This piece carries a six-axis robot arm on a steel plate beneath a café counter. Datum: centre of its sole, z up, mm.

- Plate: four M6 threads on Ø110 at 45°, 135° and so on; two Ø5 pins, 4 proud, at x −10, y ±55; a Ø50 cable hole.
- Counter: Ø132 hole from z 5 to 17. A cover above it closes to Ø114.6 round the foot at z 38. Its four tongues, Ø21.4 on Ø121.5 at 45°, 135° and so on, reach in over the bolts and shut their pockets; silicone fills the gap.
- Arm: a Ø83.97 spigot, 10.5 long, centred at z 78.2. It has ten evenly spaced radial M4 threads, the first at 18° from +x, and a 3 mm dowel on the −x side, 2.5 proud. Above it the arm is Ø96, and a rubber band 1 mm thick must cover the screws flush.
- Connector plate: Ø97 × 2, fixed from below by four M3 on Ø89 at 0°, 90° and so on, screw heads above the sole.
- Wires pass up the middle.
- Loads: 82 N·m peak, tipping or twisting.
- Spilt milk; 400 a year.

Nearly every face is round about one axis, so the foot is turned from thick 6061 tube, then milled and drilled.

The sole is Ø126, 3 mm clear of the counter's hole. Tipping over its edge at 82 N·m pulls each of the two far bolts with 82 / (2 × 0.102 m) = 400 N, little for an M6. Above the heads it narrows to Ø114 inside the cover. Four Ø22 scallops give heads and key their room and leave about 10 mm of wall to the Ø80 bore.

One pin fits a round hole and the other a 5 × 7 slot, so the pins locate the foot without fighting over their spacing.

At the top, a Ø84 seat is fine-bored in a Ø94 lip. The lip takes ten countersunk M4 and a slot for the dowel, and the band fills the step to Ø96.

A recess of Ø98 × 6 underneath takes the connector plate and 3 mm screw heads with 1 mm to spare. Paint keeps milk off the metal.

The part in build123d (millimetres):

```python
"""Foot."""

from dataclasses import dataclass
from build123d import *

LEAD = 0.5  # lead-in chamfer of spigots and seats
SLIP = 0.04
FLATS_SLIP = 0.03  # off the width of the flats on a joint's rotor shaft
PITCH = {2.5: 0.45, 3: 0.5, 4: 0.7, 5: 0.8, 6: 1.0, 8: 1.0}  # coarse threads, but M8 x 1 is a fine one
CLEAR = {2.5: 2.9, 3: 3.4, 4: 4.5, 5: 5.5, 6: 6.6}
SINK = {3: 6.72, 4: 8.96}  # heads of ISO 10642
SUNK = 0.15  # a countersunk head lies so far under a round face
KEY = 3
KEY_WAY = 2
KEY_ANGLE = 180
BAND_WALL = 1
RUN_GAP = 2
WEB = 4
PILOT_LONG = 14.5
OUTPUT_SEAL = 6
OUTPUT_SEAL_WIDE = 7
SEAL_STEP = 1
INNER_SEAL = 3
WALL = 3  # housing at its rim
PLATE = 4
CAP_POST = 40
PLATE_POST = 8
BOARD = 1.6
PILLAR_HIGH = 22
TAIL_WIDE = 4
TAIL_PLATE = 8
TAIL_ARM_THICK = 3.5
RING_THICK = 1.5
ENCODER_GAP = 1.3
FLAT = 0.5
MOTOR_SET = 0.6
PLUG_CIRCLE = 42
MESH_LONG = 7
VOLTS = 48
MOTOR_EFFICIENCY = 0.85


class Size:
    """One size of joint. Its axis is z, toward the cap; the side port's axis is x."""

    def __init__(self, name, **sizes):
        self.name = name
        self.__dict__.update(sizes)
        self.lip = self.neck - 2 * BAND_WALL  # the band's seat, and the screw ring under it
        self.face = -self.front + self.band / 2 + RUN_GAP  # the housing's open end
        self.output = -self.front + self.band / 2 + WEB  # face of the output bearing
        self.shoulder = self.output + self.gear_long  # the gear's seat on the bulkhead
        self.bulkhead = self.shoulder + self.seal_wide + 1 + self.bearing_wide
        self.stator = self.bulkhead + 4
        self.seat = self.stator + self.stack + 5.5  # of the brake plate
        self.journal = self.seat + 2 - self.bearing_wide  # the rear bearing starts here
        self.brake = self.seat + PLATE
        self.board = self.brake + PILLAR_HIGH
        self.ring = self.board - ENCODER_GAP - RING_THICK  # back of the motor's ring
        self.shaft_end = self.ring - MOTOR_SET
        self.tail = self.board + BOARD + ENCODER_GAP  # the output ring's face
        self.plate = self.board + BOARD + PLATE_POST + TAIL_ARM_THICK  # top of the harness plate
        self.tail_seat = self.plate - TAIL_PLATE  # the tail bearing starts here
        self.tube_end = self.tail_seat + TAIL_WIDE - 0.3
        self.cam = self.shoulder - MESH_LONG
        self.across = self.shaft - 2 * FLAT - FLATS_SLIP  # the rotor shaft's flats
        self.nose_end = self.output + PILOT_LONG - INNER_SEAL  # of the rotor shaft, at the inner seal's back
        self.inner_seal = self.nose + 2 * INNER_SEAL
        self.mouth = self.gear + 2 * SEAL_STEP  # seat of the output seal
        self.track = self.mouth - 2 * OUTPUT_SEAL  # of its lips
        self.track_end = self.face + OUTPUT_SEAL_WIDE
        self.amps = round(self.watts / MOTOR_EFFICIENCY / VOLTS, 1)
        self.posts = self.brake + CAP_POST
        self.room = self.barrel - 2 * WALL
        self.post_angles = [(k + 0.5) * 360 / self.cap_screws for k in range(self.cap_screws)]
        self.notch_angles = (0, 360 / self.cap_screws)  # ways of the link harness and of the motor leads
        self.plug_angles = {"J2": 0, "J3": 360 / self.cap_screws, "J1": -360 / self.cap_screws}
        self.plug_radii = {"J1": PLUG_CIRCLE / 2, "J2": PLUG_CIRCLE / 2, "J3": self.room / 2 - 15}
        self.bridge_angle = 2 * 360 / self.flange_count  # between the flange's screws


LARGE = Size(
    "Large", barrel=100, neck=96, front=62, side=68, top=63, rim=39.5, blend=4.5, crown=5, recess=8.5, post_circle=86, cap_screws=4,
    band=10.5, spigot=84, spigot_wall=7, ring_screw=4, ring_long=10, ring_count=10,
    gear=90, gear_size=20, gear_long=29, gear_circle=84, gear_screw=3, gear_screw_long=25, gear_count=12, race=66, cup=51,
    pilot=30, flange_circle=50, flange_screw=5, flange_count=8, motor=70, stack=13, air_gap=42, hub=24, shaft=20, tube=14,
    bearing_name="6804", bearing=32, bearing_wide=7, seal=28, seal_wide=4, brake_d=56, hub_angle=180, bridge="High", lead_awg=20,
    nose=18, pillars=69, mount_angles=(56, 124, 236, 304), pin_angles=(149, 329),
    series="high-torque", rated=52, peak=82, watts=250, fuse=8, brake_nm=1.3, gear_grams=1100, motor_grams=300, brake_grams=170)
SHOULDER_HIGH = 140.2  # over the mounting face
FOOT_D, FOOT_BORE, FOOT_SOLE, FOOT_CIRCLE = 126, 80, 14, 110
FOOT_WAIST, FOOT_FLARE = 114, 28  # across at the skirt's top, and the height of the flare above it
SCALLOP, SCALLOP_CIRCLE = 22, 121.5  # room for the bolts' heads and the key; their tips show as dimples
FOOT_PINS = ((-10, -55), (-10, 55))
SOCKET_PLATE = 97
SOCKET_CIRCLE = 89
SOCKET_RECESS = 6
SKIRT_HIGH = 21
COUNTER_THICK = 12
RAIL_HIGH = 60
TOP = RAIL_HIGH + COUNTER_THICK
MOUNT = TOP - 17  # the feet stand on plates under the counter
FOOT_HIGH = SHOULDER_HIGH - LARGE.front


@dataclass
class Holes:
    """Like holes. Each place's z points out of the work; with a thread, d is its major diameter."""
    places: list
    d: float
    depth: float
    thread: float = 0
    sink: float = 0
    reamed: bool = False


def round_about(circle, z, angles, down=False):
    return [Rot(0, 0, a) * Pos(circle / 2, 0, z) * Rot(180 * down, 0, 0) for a in angles]


def radial(d, z, angles):
    return [Rot(0, 0, a) * Pos(d / 2, 0, z) * Rot(0, 90, 0) for a in angles]


def evenly(count):
    return [(k + 0.5) * 360 / count for k in range(count)]


def disc(d, z0, z1, mode=Mode.ADD):
    with Locations((0, 0, (z0 + z1) / 2)):
        Cylinder(d / 2, abs(z1 - z0), mode=mode)


def bore(d, z0, z1):
    disc(d, z0, z1, Mode.SUBTRACT)


def block(x, y, z, mode=Mode.ADD):
    with Locations((sum(x) / 2, sum(y) / 2, sum(z) / 2)):
        Box(x[1] - x[0], y[1] - y[0], z[1] - z[0], mode=mode)


def drill(groups):
    for h in groups:
        r, core, over = h.d / 2, (h.d - PITCH[h.d] if h.thread else h.d) / 2, 0.1
        mouth = [(h.sink / 2 + over, over), (r, r - h.sink / 2)] if h.sink else [(r, over)]
        thread = [(r, -h.thread), (core, -h.thread)] if h.thread else []
        with BuildPart() as tool:
            revolve(half_section((0, over), *mouth, *thread, (core, -h.depth), (0, -h.depth)), Axis.Z)
        with Locations(*h.places):
            add(tool.part, mode=Mode.SUBTRACT)


def rims(builder, *circles, place=Location()):
    """The round edges of these (diameter, z)."""
    rounds = builder.edges().filter_by(GeomType.CIRCLE)
    return [e for d, z in circles for e in rounds
            if abs(e.radius - d / 2) < 1e-3 and (e.arc_center - (place * Pos(0, 0, z)).position).length < 1e-3]


def half_section(*points):
    """A face to revolve about z, from (radius, z) corners."""
    with BuildSketch(Plane.XZ) as sketch:
        Polygon(*points, align=None)
    return sketch.sketch


def lip_holes(j, seam):
    places = [seam * p for p in radial(j.lip, 0, evenly(j.ring_count))]
    return Holes(places, CLEAR[j.ring_screw], (j.lip - j.spigot) / 2 + 1, sink=SINK[j.ring_screw] + 2 * SUNK)


def key_way(j, seam):
    """The slot in a lip that takes the spigot's dowel: a link fits at one angle only."""
    with Locations(seam * Rot(0, 0, KEY_ANGLE)):
        block((j.spigot / 2 - 1, j.neck / 2), (-(KEY + SLIP) / 2, (KEY + SLIP) / 2), (-KEY_WAY, j.band / 2), Mode.SUBTRACT)


def foot_holes():
    return [Holes(round_about(FOOT_CIRCLE, 0, evenly(4), down=True), 6.5, FOOT_SOLE + 1),
            Holes([Pos(*FOOT_PINS[0], 0) * Rot(180, 0, 0)], 5, 5, reamed=True),
            Holes(round_about(SOCKET_CIRCLE, SOCKET_RECESS, (0, 90, 180, 270), down=True), 3, 9, 7.5),
            lip_holes(LARGE, Pos(0, 0, FOOT_HIGH))]


j, lip_from = LARGE, FOOT_HIGH - LARGE.band / 2
waist = (FOOT_WAIST / 2, TOP - MOUNT + SKIRT_HIGH)
neck = (j.neck / 2, waist[1] + FOOT_FLARE)
with BuildPart() as foot:
    with BuildSketch(Plane.XZ):
        with BuildLine():
            TangentArc(neck, waist, tangent=(0, -1))
            Polyline(waist, (FOOT_D / 2, FOOT_SOLE + 8), (FOOT_D / 2, 0), (0, 0), (0, lip_from), (j.neck / 2, lip_from), neck)
        make_face()
    revolve(axis=Axis.Z)
    disc(j.lip, lip_from, lip_from + j.band)
    bore(j.spigot, lip_from - LEAD, lip_from + j.band)
    bore(FOOT_BORE, 0, lip_from)
    bore(SOCKET_PLATE + 1, 0, SOCKET_RECESS)
    chamfer(rims(foot, (j.spigot, lip_from + j.band), (FOOT_D, 0), (SOCKET_PLATE + 1, 0)), LEAD)
    with Locations(*round_about(SCALLOP_CIRCLE, 0, evenly(4))):
        bore(SCALLOP, FOOT_SOLE, lip_from)
    with BuildSketch(), Locations(FOOT_PINS[1]):
        SlotOverall(7, 5, rotation=90)
    extrude(amount=5, mode=Mode.SUBTRACT)
    key_way(j, Pos(0, 0, FOOT_HIGH))
    drill(foot_holes())

result = foot.part
```
